The fork carries a camera pod, 52 mm wide, that tilts 135° each way and sweeps a radius of 51. Measured from the point where tilt and roll axes cross, with y to the rear: the tilt bearings are 12 × 21 × 5 on the left and 15 × 24 × 5 on the right, outer faces at x ±36, each with a 2.62 mm X-ring inboard. On the left, 4 mm pins at y 22.4 and 44.8 carry idler gears, driven by a 16 × 60 motor lying across at y 63.2, whose shaft carries a slip clutch 12 across from x 33.1 outward. The roll shaft's flange meets the rear at y 80, with a 20 mm spigot and four M3 on a radius of 19.2; plugs of 7 × 2.8 come through it and must get past the motor to the right side. A snag can put 120 N sideways on one arm. It works in sewage, filled with gas at 1 bar; 150 a year.

Two bearings in line, square to the roll axis, are easiest to hold in one solid piece, so I mill the fork from 6061 and anodise it.

It is 72 wide and 46 high. The slot is 54 wide and reaches back to y 52, so the pod clears it by about 1 mm at the closest points. Each arm is 9 thick, which just holds bearing and X-ring side by side. Sideways, 120 N at the front end of an arm, 75 from the end of the slot, bends it with 120 × 75 = 9 N m, about 14.5 MPa on a section of 46 × 9.

The motor slides in from the right through a bore of 16.5 and is screwed to a 3 mm wall near the left face, next to its gears. A room of 30 × 16.5 is cut through the base from top to bottom. Plugs thus pass above and below the motor, hands can steer them, and an opening leads on to the right side. Separate covers close these openings, so their faces are flat and have M2 threads.

The part in CadQuery (millimetres):

```python
"""Fork."""

import math
import cadquery as cq

BOTH = (1, -1)


def polar(radius, angle):
    return radius * math.cos(math.radians(angle)), radius * math.sin(math.radians(angle))


PITCH = {2: 0.4, 2.5: 0.45, 3: 0.5, 4: 0.7, 5: 0.8, 6: 1, 8: 1.25}
CLEARANCE = {2: 2.4, 2.5: 2.9, 3: 3.4, 4: 4.5, 5: 5.5, 8: 9}
CAP_HEAD = {2: (3.8, 1.5), 2.5: (4.5, 2), 3: (5.5, 2.5), 4: (7, 3), 5: (8.5, 4), 8: (13, 6)}  # ISO 4762: head, key
BEARINGS = {"688": (8, 16, 5), "6001": (12, 28, 8), "6002": (15, 32, 9), "6801": (12, 21, 5), "6802": (15, 24, 5), "6805": (25, 37, 7), "6901": (12, 24, 6), "6902": (15, 28, 7)}
SEATS = {name: (outside - 0.015, width) for name, (_, outside, width) in BEARINGS.items()}  # N7, for a press fit in aluminium
GROOVES = {1: (1.6, 0.75), 1.5: (2, 1.15), 2: (2.7, 1.5)}  # O-ring cord: width and depth of its groove
LEAD_IN = 0.5
RAMP = math.tan(math.radians(20))  # slope of the cones that lead a seal into a bore or on to a shaft
TIGHT = 0.02
HEAD_MODULE = 0.8
HEAD_PINION_TEETH = 18
TILT_TEETH = 28
HEAD_MOTOR = (16, 60, (3, 11), (6, 1))  # diameter, length, shaft, pilot
HEAD_MOTOR_SCREWS = [(s * 6, 0) for s in BOTH]
HEAD_SCREW_SEAT = 1.2
SPINDLE_PILOT_D = 20
SPINDLE_SCREWS = [polar(19.2, 45 + 90 * k) for k in range(4)]
BRACKET_T = 3
FORK_BASE, FORK_REAR, FORK_R, FORK_INNER, FORK_HALF = 52, 80, 23, 27, 36
TILT_IDLER_Y = [k * HEAD_MODULE * TILT_TEETH for k in (1, 2)]
TILT_MOTOR_Y = TILT_IDLER_Y[1] + HEAD_MODULE * (TILT_TEETH + HEAD_PINION_TEETH) / 2
TILT_MOTOR_WALL = 6.5
TILT_GLAND = (4.7, 3)
TILT_BEARINGS = ("6801", "6802")  # left, right
WIRE_ROOM, WIRE_WAY = (-15, 15, 55.5, 72, 4.2), 13  # the opening to the right side reaches so far above and below the axis, and passes the plugs by the tilt motor
CHEEK_SCREWS = [(y, s * 18.6) for y in (-4, 34, 72) for s in BOTH]
FORK_CAP_SCREWS = [(s * 20.5, 63.5) for s in BOTH]


def hole(points, way, steps, point=False, sink=0, ramps=None):
    """Holes from points on a face that looks along way: (diameter, depth) steps, a drill point, a 90 degree countersink; ramps: {diameter: length of the cone that leads a seal into it}."""
    ramps, profile = ramps or {}, [(0, 0)]
    for (d, end), start in zip(steps, [0, *(depth for _, depth in steps)]):
        mouth = sink if sink and not start else d + 2 * RAMP * ramps.get(d, 0)
        profile.append((mouth / 2, -start))
        if mouth > d:
            profile.append((d / 2, -start - ramps.get(d, (mouth - d) / 2)))
        profile.append((d / 2, -end))
    profile.append((0, -end - point * d / 2 / math.tan(math.radians(59))))
    tool = cq.Workplane("XZ").polyline(profile).close().revolve(360, (0, 0, 0), (0, 1, 0)).val()
    return cq.Workplane("XY").newObject([tool.moved(cq.Plane(origin=p, normal=way).location) for p in points])


def tapped(points, way, d, engaged):
    """Tapped holes for screws that engage so far."""
    pitch = PITCH[d]
    depth = round(engaged + 1.55 * pitch, 1)
    core = (round(d - pitch - 0.001, 1 + (d < 3)), round(depth + 1.6 * pitch + 0.05, 1))
    return hole(points, way, [(d, depth), core], point=True)


def screw_holes(points, way, d, depth, head):
    """Clearance holes, counterbored so deep for cap screws."""
    return hole(points, way, [(CAP_HEAD[d][0] + (0.5 if d > 2 else 0.4), head), (CLEARANCE[d], depth)])


def seat(points, way, steps, ramps=None):
    """A stepped bore with a lead-in."""
    return hole(points, way, steps, sink=steps[0][0] + 2 * LEAD_IN, ramps=ramps)


def reamed(points, way, d, depth, blind=False):
    steps = [(d, depth)]
    if blind:
        steps.append((round(d - 0.2, 1), depth + 0.7))
    return hole(points, way, steps, point=blind)


part = (
    cq.Workplane("YZ")
    .moveTo(0, -FORK_R)
    .lineTo(FORK_REAR, -FORK_R)
    .lineTo(FORK_REAR, FORK_R)
    .lineTo(0, FORK_R)
    .threePointArc((-FORK_R, 0), (0, -FORK_R))
    .close()
    .extrude(FORK_HALF, both=True)
    .edges("|X and >Y")
    .fillet(2)
)
part = part.cut(
    cq.Workplane("XY")
    .center(0, (FORK_BASE - 2 * FORK_R) / 2)
    .rect(2 * FORK_INNER, FORK_BASE + 2 * FORK_R)
    .extrude(FORK_R, both=True)
    .edges("|Z")
    .fillet(5.5)
)

x0, x1, y0, y1, room_r = WIRE_ROOM
part = part.cut(
    cq.Workplane("XY")
    .center((x0 + x1) / 2, (y0 + y1) / 2)
    .rect(x1 - x0, y1 - y0)
    .extrude(FORK_R, both=True)
    .edges("|Z")
    .fillet(room_r)
)
part = part.cut(
    cq.Workplane("YZ")
    .center((y0 + y1) / 2, 0)
    .rect(y1 - y0, 2 * WIRE_WAY)
    .extrude(-FORK_HALF)
    .edges("|X")
    .fillet(5.2)
)

for s, name in zip(BOTH, TILT_BEARINGS):
    journal, (seat_d, width) = BEARINGS[name][0], SEATS[name]
    gland = journal + TILT_GLAND[0]
    steps = [(seat_d, width), (gland, width + TILT_GLAND[1]), (journal + 0.5, FORK_HALF - FORK_INNER)]
    part = part.cut(seat([(s * FORK_HALF, 0, 0)], (s, 0, 0), steps, ramps={gland: 0.6}))
    part = part.cut(tapped([(s * FORK_HALF, y, z) for y, z in CHEEK_SCREWS], (s, 0, 0), 2, 3.7))
    part = part.cut(tapped([(x, y, s * FORK_R) for x, y in FORK_CAP_SCREWS], (0, 0, s), 2, 4))

part = part.cut(reamed([(FORK_HALF, y, 0) for y in TILT_IDLER_Y], (1, 0, 0), 4 - TIGHT, 6, blind=True))
part = part.cut(hole([(-FORK_HALF, TILT_MOTOR_Y, 0)], (-1, 0, 0), [(HEAD_MOTOR[0] + 0.5, 2 * FORK_HALF - TILT_MOTOR_WALL)]))
floor = FORK_HALF - TILT_MOTOR_WALL + BRACKET_T
part = part.cut(
    cq.Workplane("YZ", origin=(floor, TILT_MOTOR_Y, 0)).circle((HEAD_MOTOR[0] + 1) / 2).extrude(FORK_HALF - floor)
)  # room of the clutch
part = part.cut(reamed([(floor, TILT_MOTOR_Y, 0)], (1, 0, 0), HEAD_MOTOR[3][0], BRACKET_T))
part = part.cut(
    screw_holes([(floor, TILT_MOTOR_Y + v, u) for u, v in HEAD_MOTOR_SCREWS], (1, 0, 0), 2, BRACKET_T, head=BRACKET_T - HEAD_SCREW_SEAT)
)

part = part.cut(seat([(0, FORK_REAR, 0)], (0, 1, 0), [(SPINDLE_PILOT_D, FORK_REAR - y1 + 1)]))  # the plugs come in here, and pass the tilt motor above and below
groove_width, groove_depth = GROOVES[1.5]
part = part.cut(
    cq.Workplane("XZ", origin=(0, FORK_REAR, 0))
    .circle((25 + groove_width) / 2)
    .circle((25 - groove_width) / 2)
    .extrude(groove_depth)
)
part = part.cut(tapped([(x, FORK_REAR, z) for x, z in SPINDLE_SCREWS], (0, 1, 0), 3, 4.5))

result = part
```
